Inside a mains rectifier, a finned heat sink at up to 390 V ends 8 mm short of the removable earthed side cover. Design the insulation that goes on the cover's inner face.

Positions are y forward from the case's rear and z up from its underside, in mm.
- Live parts stand anywhere within y 6 to 263 and z 5 to 122.5.
- Flat room on the cover: y 2.4 to 268, z 2.4 to 126.6.
- Two hexagonal plastic pillars, 5.5 across flats, run from the sinks to the cover at y/z 217/62 and 75/80. They must seat on the metal.
- A plastic air guide needs the insulation to be no more than 0.8 thick.
- The cover slides on from the side with the insulation already in place.
- IEC 62368-1, flame-retardant. Yearly need: 20,000.

The cover comes off and goes back on, so its insulation has to travel with it and pass the pillars without snagging. A plain sheet of flame-retardant polycarbonate does that, glued to the cover's inner face by a 0.05 mm adhesive backing. At 0.5 mm it exceeds the 0.4 mm wanted through solid insulation, stays inside the 0.8 mm allowed, and leaves 7.5 mm of air to the live sink.

It measures 257 × 117.5 mm with 2 mm corners, matching the field in which live parts stand and staying clear of the cover's bends.

The pillars are 6.35 mm over their corners. Holes of 7 mm clear them by 0.3 mm in any rotation, so each pillar seats on metal and the film isn't pinched under the screw. A steel-rule die cuts the outline and both holes in one stroke.

The model, in CadQuery:

```python
"""Cover insulator, lying flat: X is the brief's y, Y is its z, and Z runs through the film toward the cover."""

import cadquery as cq

BOARD_FROM = (6, 5)
BOARD_TO = (263, 122.5)
FILM = 0.5
SINKS = (172, 262, 62), (35, 115, 80)  # from y, to y, at z
PILLARS = [((start + end) / 2, z) for start, end, z in SINKS]

holes = cq.Workplane("XY").pushPoints(PILLARS).circle(3.5).extrude(FILM)

film = (
    cq.Workplane("XY", origin=(BOARD_FROM[0], BOARD_FROM[1], 0))
    .box(BOARD_TO[0] - BOARD_FROM[0], BOARD_TO[1] - BOARD_FROM[1], FILM, centered=False)
    .edges("|Z")
    .fillet(2)
    .cut(holes)
)

result = film
```
